A robot's forearm must be stopped 171° either side of its middle position, and this is the fixed half of the stop, set in the front face of the aluminium elbow. The joint's axis and that front face are the datums. The moving dog is 8.5° wide with radial flanks and corners rounded to 0.5 mm, runs at a radius of 40.3 to 45.2 mm and reaches 2.6 mm below the face, in a track 2.9 mm deep that ends at 45.6 mm radius. A reducer flange of 42 mm radius lies just inside, down to 10 mm depth. The blow is 65 N m. Nothing may stand above the face. One per arm makes 1,000 a year.

Two stops at 171° leave 18° of the circle. The dog takes 8.5°, so the key must be 9.5° wide. Its flanks are radial like the dog's, so they meet flat.

The blow is 65 N m / 0.044 m = 1.5 kN. Dog and key overlap by only 2.7 × 2.6 mm. The dog's 0.5 mm corner and the key's 0.3 mm corner leave 1.9 × 2.6 mm of that flat, which gives about 300 MPa. The elbow's aluminium would be bruised, so I use quenched and tempered 42CrMo4.

The key is sunk 12 mm deep, flush with the face, and 9 mm of it lies below the track. It starts at 42.5 mm radius, clear of the reducer's flange, and ends in a round nose at 55 mm. The pocket's walls take the blow. One M3 screw, its head sunk 3.2 mm in the nose, only keeps the key in. It is milled round from bar, turned over and faced.

The part in CadQuery (millimetres):

```python
"""Stop key. The standing half of axis 4's stop: its pocket takes the blow, and the screw only keeps it there; z = 0 lies on the elbow's front."""

import math
import cadquery as cq

RANGES = {1: (-170, 170), 2: (-80, 144), 3: (-194, 54), 4: (-170, 170), 5: (-119, 119), 6: (-360, 360)}
DOG_AT = 38
DOG_ANGLE = 8.5
STOP_KEY_R = (42.5, 51)
STOP_KEY_H = 12
STOP_KEY_SEAT = 3.2
OVERRUN = 1  # degrees from the end of a range to its hard stop
STOP_KEY_HALF_ANGLE = 180 - RANGES[4][1] - OVERRUN - DOG_ANGLE / 2
CORNER = 0.3

half = math.radians(STOP_KEY_HALF_ANGLE)
screw_r = STOP_KEY_R[1]

# The circle between the key's flanks, which are radial like the dog's.
round_r = screw_r * math.sin(half)
tangent_x = screw_r * math.cos(half) ** 2
tangent_y = tangent_x * math.tan(half)

# The flat inner end, just clear of the inner radius at its rounded corners.
low = STOP_KEY_R[0] + CORNER + 0.02
inner_x = low * math.cos(half - math.asin(CORNER / low)) - CORNER
inner_y = inner_x * math.tan(half)

# Drawn along x, then turned to its place.
result = (
    cq.Workplane("XY")
    .moveTo(inner_x, -inner_y)
    .lineTo(tangent_x, -tangent_y)
    .threePointArc((screw_r + round_r, 0), (tangent_x, tangent_y))
    .lineTo(inner_x, inner_y)
    .close()
    .extrude(-STOP_KEY_H)
    .edges("|Z")
    .edges("<X")
    .fillet(CORNER)
    .faces(">Z")
    .workplane(origin=(screw_r, 0, 0))
    .cboreHole(3.4, 6, STOP_KEY_SEAT)
    .rotate((0, 0, 0), (0, 0, 1), -DOG_AT)
)
```
